A gearmotor on a robot's carriage drives the arm in and out through a plastic rack. Design the gear on its shaft.

- Rack: acetal, module 2, 20° pressure angle, 16 mm wide. Its pitch line is 28 mm from the shaft's axis. It lies from 6 to 22 mm beyond the shaft's shoulder.
- Shaft: 16 mm, seat 14.5 mm long, with a 5 x 5 x 12 key and an M5 thread in its end. A washer 21 mm across and 2 mm thick, under an M5 button screw, holds the gear on.
- The arm slides past 22 mm beyond the shoulder. Gear, washer and screw must all stay clear of it.
- Force at the teeth: 300 N steady, 450 N at peak; up to 1 m/s.
- No lubricant; glaze mist. 30 a year.

The pitch line at 28 mm and module 2 give 28 teeth. I make the gear 21 mm wide, which covers 15 mm of the rack and stays 1 mm off the arm.

Washer and screw head together are nearly 5 mm thick and would hit the arm if they sat on the end face. They go into a recess, 23 mm across and 6 mm deep. The hub left behind it is 15 mm long, half a millimetre more than the shaft's seat, so the washer clamps the gear and not the shaft.

At 450 N the torque is 12.6 N m. The key bears about 110 MPa, which stainless 303 takes: it yields at 190 MPa or more. The steel teeth are loaded far below their strength, and the acetal wears first, as intended. They are thinned by 0.15 mm for running play.

The blank is turned and keyed, then hobbed on its finished bore so the teeth run true, and left bare.

I choose stainless 303 over blackened C45, which is stronger. Blackening keeps rust off only while it is oiled, and this gear runs dry in glaze mist: teeth of C45 would rust and grind the rack.

The model, in FreeCAD:

```python
"""Reach pinion, of stainless steel 303, left bare: it runs dry in glaze mist."""

import math
import FreeCAD as App
import Part
from FreeCAD import Vector

KEY_RISE = {3: 1.4, 5: 2.3}  # DIN 6885: depth of the keyway in a hub
LEAD = 0.5  # lead-in chamfers
OUTPUT_D = 16
MODULE = 2
PINION_TEETH = 28
PINION_W = 21
BACKLASH = 0.15


def spline(points):
    curve = Part.BSplineCurve()
    curve.interpolate(points)
    return curve.toShape()


def line(start, end):
    return Part.LineSegment(start, end).toShape()


def polar(r, angle):
    return Vector(r * math.cos(angle), r * math.sin(angle), 0)


def keyway(d, width, zs):
    """DIN 6885 keyway in a bore along z, toward +x."""
    return Part.makeBox(d / 2 + KEY_RISE[width], width, zs[1] - zs[0], Vector(0, -width / 2, zs[0]))


PINION_RECESS = 6

pitch_r, pressure = MODULE * PINION_TEETH / 2, math.radians(20)
base_r, root_r, tip_r = pitch_r * math.cos(pressure), pitch_r - 1.25 * MODULE, pitch_r + MODULE


def involute(r):
    a = math.acos(min(base_r / r, 1))
    return math.tan(a) - a


def half_tooth(r):
    return (math.pi * MODULE / 2 - BACKLASH) / (2 * pitch_r) + involute(pitch_r) - involute(r)


flank = [polar(r, half_tooth(r)) for r in (base_r + (tip_r - base_r) * k / 4 for k in range(5))]
root = polar(root_r, half_tooth(base_r))
other = [Vector(p.x, -p.y, 0) for p in flank]

# One tooth and the root arc up to the next tooth
pitch_angle = 2 * math.pi / PINION_TEETH
tooth = [
    line(Vector(root.x, -root.y, 0), other[0]),
    spline(other),
    line(other[-1], flank[-1]),
    spline(flank),
    line(flank[0], root),
    Part.Arc(root, polar(root_r, pitch_angle / 2), polar(root_r, pitch_angle - half_tooth(base_r))).toShape(),
]
edges = []
for i in range(PINION_TEETH):
    edges += [e.rotated(Vector(0, 0, 0), Vector(0, 0, 1), i * 360 / PINION_TEETH) for e in tooth]
pinion = Part.Face(Part.Wire(edges)).extrude(Vector(0, 0, PINION_W))

# Bore with its lead-in, recess and keyway
pinion = pinion.cut(Part.makeCylinder(OUTPUT_D / 2, PINION_W))
pinion = pinion.cut(Part.makeCone(OUTPUT_D / 2 + LEAD, OUTPUT_D / 2, LEAD))
pinion = pinion.cut(Part.makeCylinder(11.5, PINION_RECESS, Vector(0, 0, PINION_W - PINION_RECESS)))
pinion = pinion.cut(keyway(OUTPUT_D, 5, (0, PINION_W)))

result = pinion.removeSplitter()
Part.show(result)
```
